A mobile robot's base has two upright side plates, 332 mm apart inside, standing between a floor plate at height 72 mm and a deck at 253; design the tie that joins them at three places, 300 a year. Each side plate is tipped inward at its top by a wheel rocker with 384 N m. At one of the places the battery's plug, 56 wide and 24 high, passes through, centred 55 mm off the middle at height 195, and its socket hangs from two M6 screws 33 and 77 mm off the middle at height 241; cables pass at the other two, and fitters should not have to mind which way round a tie stands.

A plate that fills the whole opening, 332 × 181 mm, is welded to the floor plate and both side plates and keeps the frame square. I cut it from 8 mm S235 by laser.

Plug and cables need a way through, so it gets a 260 × 110 window with R25 corners, centred at height 170. That leaves a 28 mm band above and 43 mm below. The rocker's moment becomes a pull and a push in these bands, 145 mm apart: 384 / 0.145 = 2.6 kN. Through a screw hole the upper band has 21.4 × 8 = 171 mm², so it sees 15 MPa, and the large window costs nothing that matters.

The two Ø6.6 socket holes are repeated on the other side of the middle. The plate then fits either way round and at all three places, and the shop keeps one part. These holes are drilled in a jig.

The model, in OpenSCAD:

```openscad
// Cross member, drawn lying flat: X runs across the robot from its middle, Y is the height over the ground, and Z the thickness.

$fn = 96;

CLEAR_6 = 6.6;
HOOD_Z = 263;
FLOOR_Z = 66;
FLOOR_T = 6;
PLATE_T = 8;
HOOD_T = 2;
BAY_Z = FLOOR_Z + FLOOR_T;
DECK_Z = HOOD_Z - HOOD_T - PLATE_T;
MEMBER_Y = 170;
CROSS_WINDOW_Z = 170;
CROSS_WINDOW = [260, 110];
CROSS_WINDOW_R = 25;
PACK_PLUG_Y = 55;
PACK_SCREW_Z = 241;
PACK_SCREWS = [for (y = [-22, 22]) [PACK_PLUG_Y + y, PACK_SCREW_Z]];

module rounded_rectangle(size, r) {
    offset(r = r)
        square([size[0] - 2 * r, size[1] - 2 * r], center = true);
}

module plate() {
    linear_extrude(height = PLATE_T, center = true)
        difference() {
            translate([0, (BAY_Z + DECK_Z) / 2])
                square([2 * MEMBER_Y - PLATE_T, DECK_Z - BAY_Z], center = true);
            translate([0, CROSS_WINDOW_Z])
                rounded_rectangle(CROSS_WINDOW, CROSS_WINDOW_R);
            // for the battery's socket, whichever way round the plate stands
            for (side = [-1, 1], p = PACK_SCREWS)
                translate([side * p[0], p[1]])
                    circle(d = CLEAR_6);
        }
}

plate();
```
